- Travels along a tension screw inside a pedal's jaw, winds two springs, and shows the rider the setting.
- Datum: the screw's axis; heights are toward the jaw's outer surface.
- Screw: M4 x 0.5, pulling with up to 300 N. The plate must move 2 mm without turning.
- Springs: two legs of 2.2 mm wire, centred 3.5 mm to each side of the axis. Each presses on the plate's face with up to 150 N, from about 1 mm below the axis to 2 mm above it.
- Spring coils lie below, starting 2.4 mm to each side, with their tops 3.3 mm under the axis.
- Jaw: a window 4.4 mm wide above the axis. Its outer surface lies about 8 mm up, and the setting must be readable there without anything standing out.
- Wet and muddy; adjusted now and then by hand.
- 80,000 a year.

A flat piece can be nut, spring seat and pointer at once. It is blanked from 4 mm S355, then drilled, tapped and zinc plated black. The thickness gives eight turns of the 0.5 mm thread.

The cross bar is 11 mm wide, so both spring legs bear well inside its ends. It reaches from 1.2 mm below the axis to 3 mm above it. Around the thread a hub of 3.6 mm radius leaves 1.6 mm of metal, and its lower curve dips between the two coils.

A 4 mm wide pointer rises 7.6 mm into the window, just short of the jaw's surface. With 0.2 mm of play on each side it slides freely, yet it stops the plate from turning with the screw. The bar's outer corners are rounded to 0.6 mm for the blanking tool.

The model, in FreeCAD:

```python
"""Nut plate."""

import FreeCAD as App
import Part
from FreeCAD import Vector

SMALL_R = 0.6
TENSION_THREAD = 4
PLATE_T = 4
PLATE_HALF = 5.5
PLATE_HUB_R = 3.6
PLATE_UNDER = -1.2
PLATE_TOP = 3
POINTER_W = 4
POINTER_TOP = 7.6

hub = Part.makeCylinder(PLATE_HUB_R, PLATE_T)
bar = Part.makeBox(
    2 * PLATE_HALF, PLATE_TOP - PLATE_UNDER, PLATE_T, Vector(-PLATE_HALF, PLATE_UNDER, 0)
)
pointer = Part.makeBox(POINTER_W, POINTER_TOP, PLATE_T, Vector(-POINTER_W / 2, 0, 0))

plate = hub.multiFuse([bar, pointer]).removeSplitter()
upright = [e for e in plate.Edges if e.BoundBox.ZLength > PLATE_T / 2]
plate = plate.makeFillet(SMALL_R, upright)
plate = plate.cut(Part.makeCylinder(TENSION_THREAD / 2, PLATE_T))

result = plate
Part.show(result)
```
